The hub turns a reducer's output into the swing of a robot arm. Datum is the output flange's face, on its axis. The flange is 80 across with a 40 mm centring bore 6 deep. On its 63 circle are seven M6 threads, 13 deep, at 45° steps, and in the eighth place, on the arm's side, a 6 H7 hole 8 deep. Round the flange the reducer's fixed case, 110 across, stands 2 behind the datum.

The arm is a carbon tube, 55 outside and 51 inside. Its axis lies 34 in front of the datum, square to the flange's axis, and it starts 56 from that axis. Its far end is closed. Keep within 44 to each side of the tube's axis, clear of the forearm rods.

Peak torque is 226 Nm, reversing. A separate lid with a 2 mm rubber ring will be pushed in over the screws. 10 to 40 °C; 60 a year.

Weight here swings with the arm, so I mill a thin barrel from 6061: 84 across and 68 long, bored to 75 with a 10 mm floor. M6 heads on the 63 circle need 73, so the bore just takes them. Seven screws at 10 kN hold 7 × 10,000 × 0.15 × 0.0315 = 330 Nm by friction.

A 39.96 pilot centres the hub. A blind reamed hole, 7 deep, takes a diamond pin that only sets the angle and so does not fight the pilot.

The tube is bonded over a 50.8 spigot, 36 long. Peak torque puts 226,000 / (π × 25.4² × 36) = 3.1 MPa into the epoxy.

Lid and tube would both trap air, which blows through wet glue and pushes the lid off when warm. A 6 mm port joins the two rooms and a 3 mm hole vents them beside the flange. The bore's mouth tapers at 20° to let the ring in.

CAD program (CadQuery, mm):

```python
"""Arm hub. The origin is where the tube's axis crosses the flange's; x runs along the tube and z toward the flange, whose face, the datum, is at z = 34."""

import math
import cadquery as cq

CLEAR = {3: 3.4, 4: 4.5, 5: 5.5, 6: 6.6, 8: 9, 10: 11, 12: 13.5}
DRILL_POINT = 140
PILOT_PLAY, BOND_PLAY, DOWEL_GRIP, LEAD_IN = 0.04, 0.2, 0.02, 0.5
OUTPUT_Z = 34
OUTPUT_PCD = 63
OUTPUT_PILOT = 40
OUTPUT_PIN = 6
OUTPUT_SCREW_ANGLES = range(45, 360, 45)
HUB_D, HUB_END, HUB_BORE, HUB_FLOOR, HUB_NOSE, HUB_NOSE_W, HUB_PILOT_L = 84, -34, 75, 10, 46, 60, 4
HUB_DOWEL_DEPTH = 7
RING_LEAD_IN, RING_LEAD_ANGLE = 2, 20  # ISO 3601-2
HUB_PORT, HUB_PORT_Z, HUB_VENT, HUB_VENT_X = 6, 16, 3, 42  # the rooms under the cap and in the tube breathe into the gap at the reducer
TUBE_D, TUBE_BORE, TUBE_X = 55, 51, (56, 310)
SPIGOT_L, SPIGOT_BORE = 36, 44


def polar(r, angle):
    return r * math.cos(math.radians(angle)), r * math.sin(math.radians(angle))


def circle_of(pcd, angles):
    return [polar(pcd / 2, a) for a in angles]


def turned(*points):
    """A profile of (radius, z) points, revolved about Z."""
    return cq.Workplane("XZ").polyline(points).close().revolve(360, (0, 0), (0, 1))


def point_of(d):
    return d / 2 / math.tan(math.radians(DRILL_POINT / 2))


def reamed(d, depth):
    """A blind dowel hole with a lead-in, entered from z = 0."""
    drill, r = d - 0.2, (d - DOWEL_GRIP) / 2
    return turned(
        (0, 0),
        (r + LEAD_IN, 0),
        (r, -LEAD_IN),
        (r, -depth),
        (drill / 2, -depth),
        (drill / 2, -depth - 1),
        (0, -depth - 1 - point_of(drill)),
    )


OUTPUT_HOLES = circle_of(OUTPUT_PCD, OUTPUT_SCREW_ANGLES)
SPIGOT_D = TUBE_BORE - BOND_PLAY
HUB_MOUTH = HUB_BORE + 2 * RING_LEAD_IN * math.tan(math.radians(RING_LEAD_ANGLE))

nose = (HUB_NOSE, HUB_NOSE_W / 2)
touch = polar(HUB_D / 2, math.degrees(math.atan2(nose[1], nose[0]) + math.acos(HUB_D / 2 / math.hypot(*nose))))

body = (
    cq.Workplane("XY", origin=(0, 0, HUB_END))
    .moveTo(touch[0], -touch[1])
    .lineTo(nose[0], -nose[1])
    .lineTo(*nose)
    .lineTo(*touch)
    .threePointArc((-HUB_D / 2, 0), (touch[0], -touch[1]))
    .close()
    .extrude(OUTPUT_Z - HUB_END)
)
pilot = (
    cq.Workplane("XY", origin=(0, 0, OUTPUT_Z))
    .circle((OUTPUT_PILOT - PILOT_PLAY) / 2)
    .extrude(HUB_PILOT_L)
    .faces(">Z")
    .edges()
    .chamfer(LEAD_IN)
)
collar = (
    cq.Workplane("YZ", origin=(HUB_NOSE, 0, 0))
    .circle(TUBE_D / 2)
    .circle(SPIGOT_BORE / 2)
    .extrude(TUBE_X[0] - HUB_NOSE)
)
spigot = (
    cq.Workplane("YZ", origin=(HUB_NOSE, 0, 0))
    .circle(SPIGOT_D / 2)
    .extrude(TUBE_X[0] + SPIGOT_L - HUB_NOSE)
    .faces(">X")
    .edges()
    .chamfer(LEAD_IN)
    .faces(">X")
    .workplane()
    .hole(SPIGOT_BORE)
)
bore = turned(
    (0, HUB_END),
    (HUB_MOUTH / 2, HUB_END),
    (HUB_BORE / 2, HUB_END + RING_LEAD_IN),
    (HUB_BORE / 2, OUTPUT_Z - HUB_FLOOR),
    (0, OUTPUT_Z - HUB_FLOOR),
)

flange = cq.Workplane("XY", origin=(0, 0, OUTPUT_Z))
screws = flange.pushPoints(OUTPUT_HOLES).circle(CLEAR[6] / 2).extrude(-HUB_FLOOR)
dowel = reamed(OUTPUT_PIN, HUB_DOWEL_DEPTH).translate((OUTPUT_PCD / 2, 0, OUTPUT_Z))
vent = (
    cq.Workplane("XY", origin=(HUB_VENT_X, 0, OUTPUT_Z))
    .circle(HUB_VENT / 2)
    .extrude(-(OUTPUT_Z - HUB_PORT_Z))
)
port = (
    cq.Workplane("YZ", origin=(HUB_NOSE, 0, HUB_PORT_Z))
    .circle(HUB_PORT / 2)
    .extrude(-(HUB_NOSE - HUB_BORE / 2 + 1))
)

result = (
    body.union(pilot)
    .union(collar)
    .union(spigot)
    .cut(bore)
    .cut(screws)
    .cut(dowel)
    .cut(vent)
    .cut(port)
)
```
